A cord reel worn on the belt is wound back by this spring, which must give at least 4.5 N mm at rest and no more than 10 N mm eight turns later, for 10,000 pulls. Its inner end is held by a fixed 4 mm post on the axis, with a 1.2 mm slot along x that is open at the top; its outer end drives a spool whose round fence has a 20 mm bore, is 1 mm thick and 5 mm high, and ends in a rounded edge centred at x -10.5, y 0, with 1 mm of free space behind it. Seen from the slot's open end, pulling the cord turns the spool anticlockwise, and the fence runs clockwise from that edge. Preload may be wound in at assembly, damp air gets in, and yearly demand is 500,000.

The torque may little more than double over eight turns, so the strip has to be long and thin. I take 301 stainless in power-spring temper, 0.1 x 5 mm and 1.16 m long, which fills the fence's height. It is formed and coiled from slit strip.

At rest it sits 12.5 turns tighter than free, which gives 190,000 x 0.000417 x 78.5/1160 = 5.4 N mm and 650 MPa. After eight more turns it is at 8.9 N mm and 1070 MPa, against a strength of 1700 MPa.

The inner end passes through the post's slot and turns behind the post, so winding pulls it tighter into place. From there 27 turns run outward, and a last sweep reaches the fence. A hook bent to 0.5 mm inside radius wraps the fence's rounded end, with a 2 mm tail behind it. Neither end needs a rivet or a hole.

The model, in FreeCAD:

```python
"""Power spring."""

import math

import FreeCAD as App
import Part
from FreeCAD import Vector

POST_SLOT = 1.2
SPOOL_H, FLANGE_T = 6.2, 1.2
CAVITY_R = 10
FENCE_T = 1
FENCE_R = CAVITY_R + FENCE_T / 2
SPRING_T, SPRING_W, FIRST_COIL, INNER_TAIL, OUTER_TAIL = 0.1, SPOOL_H - FLANGE_T, 2.4, 0.8, 2
HOOK_R = (FENCE_T + SPRING_T) / 2
COILS = ((1, 1.4), (26, 0.23))  # turns and pitch at rest, 1.16 m of strip; the coils really crowd unevenly
TANG_Y = (SPRING_T - POST_SLOT) / 2
SPRING_START = (-FIRST_COIL, TANG_Y - HOOK_R - INNER_TAIL)
HOOK_AT = (-FENCE_R, TANG_Y + HOOK_R)


def bent_line(start, heading, moves, offset):
    """Points along a bent strip, offset to the left of its middle line: the start, then the middle and end of each move.

    The heading is in degrees; a move is a length, or (degrees to the left, radius).
    """
    (x, y), ahead = start, math.radians(heading)
    points = [Vector(x - offset * math.sin(ahead), y + offset * math.cos(ahead), 0)]
    for move in moves:
        for _ in range(2):
            if isinstance(move, tuple):
                turn, radius = move
                r = math.copysign(radius, turn)
                after = ahead + math.radians(turn / 2)
                x += r * (math.sin(after) - math.sin(ahead))
                y += r * (math.cos(ahead) - math.cos(after))
                ahead = after
            else:
                x += move / 2 * math.cos(ahead)
                y += move / 2 * math.sin(ahead)
            points.append(Vector(x - offset * math.sin(ahead), y + offset * math.cos(ahead), 0))
    return points


def spring_moves():
    """From the tail behind the post: through its slot, the coils in half turns, a sweep out to the spool's fence, and the hook round its end."""
    coils, reach = [], FIRST_COIL
    for turns, pitch in COILS:
        for _ in range(2 * turns):
            coils.append((180, reach + pitch / 4))
            reach += pitch / 2
    tang = [INNER_TAIL, (-90, HOOK_R), 2 * (FIRST_COIL - HOOK_R), (90, HOOK_R)]
    return [*tang, *coils, (180, (reach - HOOK_AT[0] - HOOK_R) / 2), (-180, HOOK_R), OUTER_TAIL]


moves = spring_moves()
left = bent_line(SPRING_START, 90, moves, SPRING_T / 2)
right = bent_line(SPRING_START, 90, moves, -SPRING_T / 2)

# out along the left side of the strip, back along the right
edges = []
last = right[0]
for side, legs in ((left, moves), (right[::-1], moves[::-1])):
    edges.append(Part.LineSegment(last, side[0]).toShape())
    for leg, start, middle, end in zip(legs, side[0::2], side[1::2], side[2::2]):
        curve = Part.Arc(start, middle, end) if isinstance(leg, tuple) else Part.LineSegment(start, end)
        edges.append(curve.toShape())
    last = side[-1]

result = Part.Face(Part.Wire(edges)).extrude(Vector(0, 0, SPRING_W))
Part.show(result)
```
